- Hangs the top of a robot's coil-over on a fixed lug.
- The clevis is 26 mm across and the lug in its slot 10 mm thick. Both have 10 mm bores.
- The clevis swings by 15° about the pin at every bump and must never be clamped.
- An M8 dome nut, 13 mm across flats, closes the inboard end. Its thread is 9.6 mm deep.
- Fitted from outboard with ordinary spanners.
- Spring force across the pin: 480 N at full bump.
- Sits above a wheel, in rain and road salt.
- 400 wanted yearly.

The nut has to be tight while the clevis stays free, so the nut seats on the pin's own shoulder. The plain shank is 26.2 mm long, 0.2 mm more than the clevis, and that play remains as long as the shoulder isn't crushed. The nut bears there on a ring from 8 to 9.36 mm across, 18.5 mm². The usual 16 N m for M8 would pull with about 10 kN, or 540 MPa on that ring, over twice the steel's yield. So the nut gets only 3 N m, which is about 1.9 kN and 100 MPa, and medium threadlocker keeps it there.

The shank is 9.96 mm across to slide through the 10 mm bores. In double shear it carries 480 / (2 x 78 mm²) = 3 MPa, so the bores set its size, not strength.

I turn it from 14 mm hexagon bar in stainless 316. The bar's own flats become the 3 mm high head, with no milling, and there is no coating that the swinging clevis would rub off. Stainless 303 would turn faster, but its sulphur makes it pit in road salt, and a pitted shank can bind in bores only 0.04 mm wider. The molybdenum in 316 resists that pitting, and at 400 pins a year the slower turning matters little.

The M8 end is 9 mm long and stops short of the dome's bottom. A 6.2 mm undercut behind the thread lets the nut reach the shoulder.

CAD program (CadQuery, mm):

```python
"""Top pin, turned from 14 mm hexagon bar in stainless 316: 303 would pit in road salt."""

import math

import cadquery as cq

PIN_D = 10
END_PLAY = 0.2
CLEVIS_D = 26

TOP_PIN_L = CLEVIS_D + END_PLAY
PIN_HEAD, PIN_HEAD_H, PIN_THREAD, PIN_PLAY = 14, 3, 9, 0.04


def pin_profile(length):
    """From the thread's end to the head; z = 0 is the shoulder that the dome nut seats on."""
    r = (PIN_D - PIN_PLAY) / 2
    return [(3.2, -PIN_THREAD), (4, 0.8 - PIN_THREAD), (4, -2.5), (3.1, -2.5), (3.1, 0), (r - 0.3, 0), (r, 0.3), (r, length)]


length = TOP_PIN_L

pin = (
    cq.Workplane("XZ")
    .polyline([(0, -PIN_THREAD), *pin_profile(length), (0, length)])
    .close()
    .revolve(360, (0, 0), (0, 1))
)
head = (
    cq.Workplane("XY")
    .workplane(offset=length)
    .polygon(6, PIN_HEAD / math.cos(math.pi / 6))
    .extrude(PIN_HEAD_H)
)

result = pin.union(head)
```
